Between two upright side plates, 62 mm apart inside, a 50 mm square video camera must be held firmly as the whole frame turns over, in the dry hull of an inspection submersible. Taking the middle of the camera's underside as datum, the camera has two M4 threads, 8 mm deep, 12 mm ahead and behind on its centre line, and each side plate has two clearance holes for M3 screws, 18 mm ahead and behind and 4 mm below. Camera and lens weigh 0.4 kg, a small temperature sensor must be glued on beneath, and 25 are built a year.

A solid bar across the gap is the simplest support, and it also ties the two side plates together. It is 62 mm long to fill the gap, 50 mm along the line of sight and 8 mm thick.

The thickness comes from the end screws. Their axes lie 4 mm below the camera, so an 8 mm bar has them in its middle, with 2.5 mm of metal above and below an M3 thread. The threads are 8 mm deep, two in each end, 36 mm apart, so the tray can't rock.

The camera sits flat on top and is held by two M4 screws from below through 4.5 mm holes. The underside is otherwise plain, which leaves a flat place for the sensor. I mill it from 6061, because the tapped ends need solid metal that a folded sheet wouldn't have, then tumble and anodise it.

The part in CadQuery (millimetres):

```python
"""Camera tray. The origin is on the axis that the frame turns about; the middle of the camera's underside is at (0, -58, -25), ahead is -y and up is +z."""

import cadquery as cq

CHEEK_X = 31
CAMERA_W = 50
TRAY_T, TRAY_L, TRAY_Y, TRAY_PITCH = 8, 50, -58, 36
CHEEK_TAP = 8
TRAY_Z = -CAMERA_W / 2 - TRAY_T / 2
TRAY_SCREWS = [(TRAY_Y + side * TRAY_PITCH / 2, TRAY_Z) for side in (-1, 1)]
CAMERA_SCREWS = [(0, TRAY_Y + side * 12) for side in (-1, 1)]

tray = cq.Workplane("XY").box(2 * CHEEK_X, TRAY_L, TRAY_T).translate((0, TRAY_Y, TRAY_Z))

camera_holes = (
    cq.Workplane("XY", origin=(0, 0, TRAY_Z))
    .pushPoints(CAMERA_SCREWS)
    .circle(2.25)
    .extrude(TRAY_T / 2, both=True)
)
tray = tray.cut(camera_holes)

for x in (-CHEEK_X, CHEEK_X):
    cheek_holes = (
        cq.Workplane("YZ", origin=(x, 0, 0))
        .pushPoints(TRAY_SCREWS)
        .circle(1.5)
        .extrude(CHEEK_TAP, both=True)
    )
    tray = tray.cut(cheek_holes)

result = tray
```
